Under each lifting wing of a pallet cart, near each end, sits a steel pad that the lift pushes on. Your part joins that pad to the wing and holds one end of a cross pin; 800 a year.

Heights are below the wing's flat underside, lengths from midway between the pad's two threads. These are M6, in the pad's upright side, at ±56 mm and 11.7 mm down. The pin's end is 20 mm thick, its axis 99.3 mm to one side and 18.2 mm down. Its other end sits in a 16 mm eye in a rib, 78 mm away across the wing, and the two must line up. The pin pushes up or down with up to 4.7 kN. A fixed flange lies 44 mm down beneath the pin. The wing is 4.76 mm steel plate and gets painted.

One flat plate can do both jobs, because the pad's side and the pin's eye lie in the same plane. I cut it by laser from 6.35 mm S235 and weld its 227 mm top edge to the wing.

At the pad it is only 23 mm deep, with two 7 mm holes for the M6 screws. Toward the pin it deepens to 38 mm, which leaves 10 mm of steel below the reamed 20 mm eye and still clears the flange by 6 mm. At 4.7 kN the pin bears with 37 MPa, and the steel under the eye sees about the same in shear.

The eye is reamed after welding, in line with the rib's eye, because welding would pull two finished holes out of line. A laser's hole of the finished 20 mm would leave the reamer nothing to cut, so I draw it at 19 mm. The 0.5 mm a side makes good a shift of up to 0.5 mm. The rib's eye is reamed too, and I've asked its designer to have it cut at 15 mm for its finished 16 mm. Corners are rounded where the depth changes. The plate has no bends, so turned over it fits the wing's other end.

The part in build123d (millimetres):

```python
"""Wing lug. Takes a pad's screws, and forms a fork with the rib for the wrist pin. Both eyes are reamed in line after welding.
The origin lies midway between the two screw holes, 11.74 mm below the wing's underside; Y points up."""

from build123d import *

T5 = 4.76
T6 = 6.35
CHAIN_12B = (19.05, 12.07, 11.68, 16.1, 1.8)
WING_TOP = 176
WING_Z = WING_TOP - T5
SYNC_SPAN_LINKS = 31
LIFT_Y = SYNC_SPAN_LINKS * CHAIN_12B[0] / 2
GUIDE_Y = 178
WING_LUG_Y = LIFT_Y - 18
WING_SCREW_Y = 56
WING_SCREW_Z = 159.5
LUG_EDGE, LUG_EYE_R = 12, 20
WRIST_Z = 153
WRIST_BUTT_D = 20
REAM_STOCK = 0.5  # a side, left in the laser's hole for the reamer


def outline(points, plane=Plane.XY):
    """A sketch through corners (u, v) or (u, v, size): a positive size rounds the corner, a negative one chamfers it."""
    corners = [p[:2] for p in points]
    clockwise = sum(a[0] * b[1] - a[1] * b[0] for a, b in zip(corners, corners[1:] + corners[:1])) < 0
    with BuildSketch(plane) as sketch:
        Polygon(*(corners[::-1] if clockwise else corners), align=None)
        for u, v, size in (p for p in points if len(p) == 3):
            corner = sketch.vertices().sort_by_distance((u, v, 0))[0]
            fillet(corner, size) if size > 0 else chamfer(corner, -size)
    return sketch.sketch


def pair(u, v=0):
    return [(-u, v), (u, v)]


top, end, pin, eye = WING_Z - WING_SCREW_Z, WING_SCREW_Y + LUG_EDGE, GUIDE_Y - WING_LUG_Y, WRIST_Z - WING_SCREW_Z
with BuildPart() as part:
    extrude(outline([(end, top), (end, -11, 4), (pin + 60, -11, 10), (pin + LUG_EYE_R, eye - LUG_EYE_R, 10), (pin - LUG_EYE_R, eye - LUG_EYE_R, 10),
                     (pin - 60, 0, 4), (pin - 60, top)]), T6)
    with Locations(*pair(WING_SCREW_Y)):
        Hole(7 / 2)
    with Locations((pin, eye)):
        Hole(WRIST_BUTT_D / 2 - REAM_STOCK)

result = part.part
```
